The front of a desk microphone's barrel is a tube that must admit sound from above and below along about 100 mm ahead of the capsule, so that sound from the side cancels itself. Along the barrel from the pivot, it meets a 25 mm sleeve at 55 mm, screws onto an M23.5 x 0.5 thread that runs to 62 mm and seats on the end of that housing, 22.8 mm across, at 63.7 mm; in front, a cap with a 23.07 mm spigot 5 mm long is pressed in up to 176 mm. A cloth 0.5 mm thick will line the inside, the tip at 181 mm may be pushed with 30 N in any direction, and it should match the sleeve's outside; 20,000 are needed each year.

Sound needs openings and the push needs metal, so the slots go above and below and leave two solid strips along the sides. The tube is drawn 6061-T6 aluminium, 25 mm outside and 22 mm inside, turned at the ends and anodised dark grey, with the thread masked so that the bare housing grounds it.

There are 23 slots in each row, 2 mm wide at 4.5 mm pitch, from 64.5 to 165.5 mm: 101 mm in all. Their straight floors lie 7 mm from the axis, so a saw can cut them. The worst case is a vertical push at the rearmost slot: 30 N x 116.5 mm over about 111 mm³ is 31 MPa, far below yield.

The rear is opened for the thread, which leaves 0.75 mm of wall, and the 22 mm bore forms the shoulder that seats on the housing. The front is bored 23 mm for 5.5 mm, so the cap is 0.07 mm tight and seats before its spigot bottoms.

The model, in FreeCAD:

```python
"""Tube."""

import FreeCAD as App
import Part
from FreeCAD import Vector

BARREL_D = 25
TUBE_BORE = 22
TUBE_SEAT = 23
TUBE = 55
CAP = 176
SLOTS = dict(first=65.5, pitch=4.5, count=23, width=2, floor=7)
CAP_SPIGOT = 5
TUBE_THREAD = 23.5
HOUSING_END = 63.7
TUBE_REAR = [(TUBE_BORE, HOUSING_END), (TUBE_SEAT, HOUSING_END), (TUBE_SEAT, HOUSING_END - 1), (TUBE_THREAD, HOUSING_END - 1), (TUBE_THREAD, TUBE)]
TUBE_FRONT = [(TUBE_SEAT, CAP), (TUBE_SEAT, CAP - CAP_SPIGOT - 0.5), (TUBE_BORE, CAP - CAP_SPIGOT - 0.5)]


def section(*points):
    """The half section of a round piece, from (diameter, z) points."""
    corners = [Vector(d / 2, 0, z) for d, z in points]
    return Part.Face(Part.makePolygon(corners + corners[:1]))


def slotted(bore, rear_end, front_end, first, pitch, count, width, floor):
    """A length of tube with a row of saw cuts above and one below; each rib has faces of its own."""
    cuts = [first + i * pitch for i in range(count)]
    flanks = [z + s * width / 2 for z in cuts for s in (-1, 1)]
    tube = section(
        *rear_end, *[(BARREL_D, z) for z in flanks], *front_end, *[(bore, z) for z in flanks[::-1]]
    ).revolve(Vector(0, 0, 0), Vector(0, 0, 1), 360)
    for x in (0, -BARREL_D):
        slots = [
            Part.makeBox(BARREL_D, BARREL_D, width, Vector(x, y, z - width / 2))
            for z in cuts
            for y in (-floor - BARREL_D, floor)
        ]
        tube = tube.cut(slots)
    return tube


result = slotted(TUBE_BORE, [*TUBE_REAR, (BARREL_D, TUBE)], [(BARREL_D, CAP), *TUBE_FRONT], **SLOTS)
Part.show(result)
```
